- Closes the root end of a submersible arm's upper tube, and joins it to the two ears on which the arm lifts.
- Datum: tube axis. The tube is stainless, 140 outside, wall 4.
- The ears are stainless plates, 10 thick. They meet this part from 49.8 to 59.8 on each side of the axis, over 35 above and below it.
- The lift cylinder loads each ear along the tube, 75 above the axis: with up to 3.8 kN of push as it lifts the arm, and up to 5.0 kN of pull as it presses the arm down.
- Three hoses of 10 mm run through into the tube, in a rubber grommet for a 70 mm hole.
- The tube floods with sea water.
- 2 a year, one for each arm.

Tube and ears are both stainless, so a disc of 316, cut from plate, can be welded to either without a rust-prone joint.

It is 140 across, flush with the tube. The ears' outer corners then just fit on it: at 59.8 from the axis the disc reaches 36 up and down, and they need 35. In the middle is the 70 mm hole for the grommet, which leaves about 15 of plate between its edge and each ear.

Thickness is 12. The ears stand close to the tube's wall, at most 13 inside it, so their load has only a short way to go through the plate. The pull of 5.0 kN is the worst. It bends the plate most about 20 above the axis, where the line load is some 330 N/mm, 10 mm from the wall: 138 MPa.

CAD program (CadQuery, mm):

```python
"""Arm cap. The hoses pass through its middle."""

import cadquery as cq

GROMMET_HOLE = 70
ARM_D = 140
ARM_CAP_T = 12

result = (
    cq.Workplane("XY")
    .circle(ARM_D / 2)
    .circle(GROMMET_HOLE / 2)
    .extrude(-ARM_CAP_T)
)
```
